- What it does: closes the left flank under a sumo robot's sloping scoop, so that a rival's blade cannot get in beside it.
- Datum: the scoop's lip on the ring; y to the rear, z up, x from the robot's centre.
- Scoop: upper face rises from the datum at 34°; its side edge is at x = 46.
- Support block: flat flank at x = 47, y = 31 to 63, with M2 threads at (57.5, 30.9) and (36, 12).
- Base plate: top at z = 4, edge at x = 46.
- Tyre: its front reaches y = 67.
- Gauge wall: x = 50; nothing may touch it.
- Worst load: 6 N sideways on the front end.
- Bare hands handle it. One a year.

Only 3 mm lies between the support and the gauge wall, and the screw heads must fit in it. The plate is 2 mm 5052-H32, laser-cut, countersunk on its outer face, deburred and painted. The M2 heads sink 1.05 mm and leave 0.95 mm under them; 1 mm stays free to the gauge.

The outline is a triangle. Its upper edge runs flush with the scoop's face, its lower edge lies level with the base's top, and its rear edge stops 3 mm short of the tyre. The top corner is rounded to 6.5 mm about the upper screw, and the two lower corners to 2.5 mm, so that no corner is sharp. The laser still leaves sharp edges and burrs, which can cut bare hands: break all edges by about 0.2 mm, on both faces, before painting.

The front end overhangs the support by 19 mm. There 6 N gives 6 x 19.4 / 11.3 = 10 MPa, so 2 mm is ample.

The model, in CadQuery:

```python
"""Left side plate.

The origin is the upper screw's centre on the inner face; x runs to the rear, y up and z outward.
The constants count y from the wheels' axle, 83 mm behind the scoop's lip, and z from the ring.
"""

from math import cos, radians, tan
import cadquery as cq

M1_6 = 1.6
M2 = 2
M2_5 = 2.5
CLEAR = {M1_6: 1.8, M2: 2.4, M2_5: 2.9}
SINK = {M1_6: 3.6, M2: 4.5, M2_5: 5.6}  # ISO 7046 and ISO 10642 heads
WAIST_Y = -19
LIP_Y, SLOPE = -83, 34
SIDE_T, SIDE_Z, SIDE_NOSE_R, SIDE_TOP_R = 2, 4, 2.5, 6.5
LOBE_Y = WAIST_Y - SIDE_TOP_R
LOBE_Z = (LOBE_Y - LIP_Y) * tan(radians(SLOPE)) - SIDE_TOP_R / cos(radians(SLOPE))
SIDE_SCREWS = [(LOBE_Y, LOBE_Z), (-47, 12)]


def side_blank():
    """With the upper screw at its origin."""
    slope = tan(radians(SLOPE))
    corners = [(LIP_Y + SIDE_Z / slope, SIDE_Z), (WAIST_Y, SIDE_Z), (WAIST_Y, (WAIST_Y - LIP_Y) * slope)]
    return (
        cq.Workplane("XY")
        .polyline([(y - LOBE_Y, z - LOBE_Z) for y, z in corners])
        .close()
        .extrude(SIDE_T)
        .edges("|Z and >Y")
        .fillet(SIDE_TOP_R)
        .edges("|Z and <Y")
        .fillet(SIDE_NOSE_R)
    )


plate = (
    side_blank()
    .faces(">Z")
    .workplane(origin=(0, 0, 0))
    .pushPoints([(y - LOBE_Y, z - LOBE_Z) for y, z in SIDE_SCREWS])
    .cskHole(CLEAR[M2], SINK[M2], 90)
)

result = plate
```
